Each arm of a clockwork walking figure turns on a short shaft, 14 degrees each way at about one swing a second. We need 40,000 a year. Distances run outward from the body's middle along the shaft:

- 8.4 to 9.2: motor plate, with a 2.1 mm bearing hole.
- Just inside that plate: a DIN 6799 clip, size 1.5, 0.4 thick.
- 19.3 to 20.3: the driving lever, with a 2.5 mm square hole, corners 0.3.
- 37.78 to 38: the body's shoulder, 0.22 mm tinplate with a 4.3 mm hole.
- 40.2 to 41: the arm's steel plate, with the same square hole.

Lever and arm must stay fast on the shaft at a fixed angle to each other. The drive is under 5 N mm in the walk. Someone may pull the arm outward with 5 N, and the tinplate must not take that pull. Dry, oiled once.

A stepped pin with two squares, wanted in tens of thousands, is a cold-heading job. I use C10C wire, which is soft enough to rivet afterwards. Only the clip groove is turned.

The inner pivot is 2 mm, and behind it the shank is 2.45 mm. The outer part is 4 mm and runs in the shoulder's hole. Both squares are 2.5 mm and formed in line, so lever and arm keep their angle. Metal is riveted over each: a 4 mm rim, 0.3 mm high, at the lever, and a flat head 0.4 mm high at the arm.

The end play decides who takes the pull. The clip meets the motor plate after 0.1 to 0.15 mm, while the 6 mm collar would need 0.3 mm to reach the shoulder. The steel plate carries the 5 N and the tinplate takes no end load. A push inward stops at the step beside the pivot, after 0.15 mm.

CAD program (build123d, mm):

```python
"""Arm shaft. Runs in the body's shoulder and in the motor plate, behind which a clip takes a pull on the arm; the arm's steel plate and the lever are each riveted on a square."""

import math
from build123d import *

TIN = 0.22
PAD_X = 38
SHOULDER_PLATE_X = 42.4
BOSS_H = 2.2
ARM_CLIP = (1.5, 4, 0.4)
STEEL = 0.8  # motor plate and the arm's plate
PLATE_X = 8.4  # inner face of the motor plate
PIN_D, PLAY, SHAKE = 2, 0.1, 0.15  # pivots, their play across and along
SHAFT_D = 2.5
RELIEF = 0.05
ARBOR_D = 6
CRANK_T = 1
SQUARE, ARM_SQUARE, SQUARE_R = 2, 2.5, 0.3  # the riveted squares are ARM_SQUARE wide, with corners SQUARE_R; SQUARE shapes nothing here
ARM_LEVER_X = 19.3
ARM_SHAFT_D = 4
PLAIN_D = SHAFT_D - RELIEF


def outline(corners):
    """A face from corners (x, y) or (x, y, radius)."""
    points, ends = [Vector(c[0], c[1]) for c in corners], []
    for k, p in enumerate(points):
        radius = corners[k][2] if len(corners[k]) > 2 else 0
        a, b = (points[k - 1] - p).normalized(), (points[(k + 1) % len(points)] - p).normalized()
        half = math.radians(a.get_angle(b)) / 2
        ends.append((p + a * (radius / math.tan(half)), p + (a + b).normalized() * (radius / math.sin(half) - radius), p + b * (radius / math.tan(half))) if radius else (p, None, p))
    edges = []
    for (a, middle, b), (following, _, _) in zip(ends, ends[1:] + ends[:1]):
        edges += [Edge.make_three_point_arc(a, middle, b)] if middle else []
        edges += [Edge.make_line(b, following)] if (following - b).length > 1e-6 else []
    face = Face(Wire(edges))
    return face if face.normal_at().Z > 0 else -face


def stepped(start, steps, lead=0.2):
    """Half the section (r, z) of a pin along z: (diameter, length) from start, with a lead-in at both ends."""
    points, z = [], start
    for diameter, length in steps:
        points += [(diameter / 2, z), (diameter / 2, z := z + length)]
    points = [p for k, p in enumerate(points) if k in (0, len(points) - 1) or not points[k - 1][0] == p[0] == points[k + 1][0]]
    (r0, z0), (r1, z1) = points[0], points[-1]
    return [(0, z0), (r0 - lead, z0), (r0, z0 + lead), *points[1:-1], (r1, z1 - lead), (r1 - lead, z1), (0, z1)]


def tail(diameter, blank, area=None, head=None):
    """A riveted tail as (diameter, length): a flat head as set, or the same metal still straight."""
    head, high = head or 1.5 * diameter, 0.4
    return (diameter, math.pi / 4 * head**2 * high / (area or math.pi / 4 * diameter**2)) if blank else (head, high)


def pin(section):
    with BuildPart() as part:
        with BuildSketch(Plane.XZ):
            add(outline(section))
        revolve(axis=Axis.Z)
    return part.part


def flats(across, radius, start, end):
    """What comes off a round pin to leave a square."""
    with BuildPart() as waste:
        with BuildSketch(Plane.XY.offset(start)):
            Circle(ARBOR_D)
            RectangleRounded(across, across, radius, mode=Mode.SUBTRACT)
        extrude(amount=end - start)
    return waste.part


def groove(clip, start):
    """For a clip, as (diameter, from, to)."""
    return clip[0], start, start + clip[2] + 0.05


def ring(diameter, start, end):
    """What comes off a round pin to leave a groove."""
    with BuildPart() as waste:
        with BuildSketch(Plane.XY.offset(start)):
            Circle(ARBOR_D)
            Circle(diameter / 2, mode=Mode.SUBTRACT)
        extrude(amount=end - start)
    return waste.part


BOSS_X = SHOULDER_PLATE_X - BOSS_H
SQUARE_D, ARM_SQUARE_D = (math.sqrt(2) * (af - 2 * SQUARE_R) + 2 * SQUARE_R - 0.01 for af in (SQUARE, ARM_SQUARE))  # over the corners
SQUARE_AREA, ARM_SQUARE_AREA = (af**2 - (4 - math.pi) * SQUARE_R**2 for af in (SQUARE, ARM_SQUARE))


def lever_rim(blank):
    """The corners of the lever's square as (diameter, length): riveted over the lever, or still standing."""
    shank, high = math.pi / 4 * PLAIN_D**2, 0.3
    return (ARM_SQUARE_D, high * (math.pi / 4 * ARM_SHAFT_D**2 - shank) / (ARM_SQUARE_AREA - shank)) if blank else (ARM_SHAFT_D, high)


ARM_GROOVE = groove(ARM_CLIP, PLATE_X - PLAY - ARM_CLIP[2] - 0.05)


def arm_shaft_section(blank):
    pivot, collar, rim = ARM_GROOVE[1] - 1, PAD_X - TIN - 2 * SHAKE, lever_rim(blank)
    places = [pivot, PLATE_X + STEEL + SHAKE, ARM_LEVER_X - rim[1], ARM_LEVER_X, ARM_LEVER_X + CRANK_T, collar - 1, collar, BOSS_X, BOSS_X + STEEL]
    sizes = [PIN_D, PLAIN_D, rim[0], ARM_SQUARE_D, ARM_SHAFT_D, ARM_SHAFT_D + 2, ARM_SHAFT_D, ARM_SQUARE_D]
    return stepped(pivot, [*((d, b - a) for d, a, b in zip(sizes, places, places[1:])), tail(ARM_SQUARE_D, blank, ARM_SQUARE_AREA)])


def arm_squares(blank):
    """For the arm's steel plate and for the lever; in the blank they run on over the metal that is riveted."""
    ends = [(BOSS_X, BOSS_X + STEEL + 2 * blank), (ARM_LEVER_X - blank * lever_rim(True)[1], ARM_LEVER_X + CRANK_T)]
    return [(ARM_SQUARE, SQUARE_R, *end) for end in ends]


blank = False

with BuildPart() as shaft:
    add(pin(arm_shaft_section(blank)))
    add([ring(*ARM_GROOVE), *(flats(*square) for square in arm_squares(blank))], mode=Mode.SUBTRACT)

result = shaft.part
```
